- Core of a small outer-rotor motor: holds the wound stator and both bearings, and carries the load that the motor turns.
- Heights are from the mounting face.
- Bearings: two, 4 x 8 x 3 mm. Shim and circlip need the first 1.9 mm, 8.2 mm across; the rotor's hub begins at 10.5 mm.
- Wound stator: 10 mm bore, from 6 to 10 mm. Its wires hang down to 4.15 mm.
- Three phase ends, 10 mm from the axis and 1.3 mm apart, are soldered to 0.8 mm leads that leave sideways near the mounting face.
- Rotor ring: starts at 4 mm.
- The base must pass through a 28 mm bore.
- A plate is screwed to the mounting face with four M2 screws on a 13 mm circle, entering 3.6 mm.
- Worst load: 12.3 N across the axis, 37 mm in front of the face.
- 1.3 W of heat. 3,000 a year.

Bearing span matters most. Between 1.9 and 10.5 mm two 3 mm bearings can stand at most 5.6 mm apart between centres, so they go to the two ends. The worst one then carries 12.3 x (43.2/5.6 + 0.5) = 101 N. They press into 7.99 mm seats from either end, against a shoulder with a 7 mm bore.

The base is turned from aluminium 6061-T6, then milled for the notch and holes. The tube is 9.94 mm outside, a bonding fit for the stator, which rests on a 10.8 mm step at 6 mm. About 1 mm of wall is left round the bearings.

The flange is 27.7 mm across, to pass the bore, and 3.6 mm thick, which gives the screws their full thread and leaves 0.4 mm of running gap to the rotor. Outside the screws it is dished to a 1.4 mm floor, making room for the phase ends. A notch 10 mm wide and 2.2 mm deep opens that floor for soldering and lets the leads out.

The part in build123d (millimetres):

```python
"""Stator base."""

import math
from build123d import *

M2 = 2
MOTOR_D = 28
BOND = 0.06
BASE_D = 27.7
BASE_T = 3.6
BASE_PCD = 13
LEAD_NOTCH_W, LEAD_NOTCH_DEPTH, LEAD_NOTCH_R = 10, 2.2, 9
DISH_IN, DISH_OUT, DISH_Z = 17, 26, 1.4
CLIP_ROOM_D, TUBE_D, TUBE_SHOULDER_D, TUBE_TOP = 8.8, 10, 10.8, 10.5
BEARING_D = 8
BEARING_W = 3
BEARING_SHOULDER_D = 7
BEARING_Z, BEARING_PRESS = (1.9, TUBE_TOP - BEARING_W), 0.01
SEAT_D = BEARING_D - BEARING_PRESS  # N7: still tight when the stator is 100 K warm
STACK_Z = 6
EDGE_BREAK = 0.3
ON_Z = (Align.CENTER, Align.CENTER, Align.MIN)


def bolt_circle(pcd, start=45):
    return [(pcd / 2 * math.cos(math.radians(a)), pcd / 2 * math.sin(math.radians(a))) for a in range(start, 360, 90)]


def turned(*profile):
    """A ring about z from (diameter, z) corners."""
    with BuildPart() as ring:
        with BuildSketch(Plane.XZ):
            with BuildLine():
                Polyline(*[(d / 2, z) for d, z in profile], close=True)
            make_face()
        revolve(axis=Axis.Z)
    return ring.part


def lead_notch():
    with BuildSketch() as notch:
        with Locations((LEAD_NOTCH_R, 0)):
            RectangleRounded(MOTOR_D / 2, LEAD_NOTCH_W, 2, align=(Align.MIN, Align.CENTER))
    return notch.sketch


c, low, high = EDGE_BREAK, BEARING_Z[0], BEARING_Z[1]
tube = TUBE_D - BOND
with BuildPart() as base:
    add(turned((CLIP_ROOM_D, 0), (BASE_D - 2 * c, 0), (BASE_D, c), (BASE_D, BASE_T), (TUBE_SHOULDER_D, BASE_T), (TUBE_SHOULDER_D, STACK_Z),
               (tube, STACK_Z), (tube, TUBE_TOP - c), (tube - 2 * c, TUBE_TOP), (SEAT_D + 2 * c, TUBE_TOP), (SEAT_D, TUBE_TOP - c),
               (SEAT_D, high), (BEARING_SHOULDER_D, high), (BEARING_SHOULDER_D, low + BEARING_W), (SEAT_D, low + BEARING_W),
               (SEAT_D, low), (CLIP_ROOM_D, low - (CLIP_ROOM_D - SEAT_D) / 2)))
    with BuildSketch(Plane.XY.offset(DISH_Z)):  # room for the phase ends
        Circle(DISH_OUT / 2)
        Circle(DISH_IN / 2, mode=Mode.SUBTRACT)
    extrude(amount=BASE_T, mode=Mode.SUBTRACT)
    extrude(lead_notch(), amount=LEAD_NOTCH_DEPTH, mode=Mode.SUBTRACT)
    with Locations(*bolt_circle(BASE_PCD)):
        Cylinder(M2 / 2, BASE_T, align=ON_Z, mode=Mode.SUBTRACT)

result = base.part
```
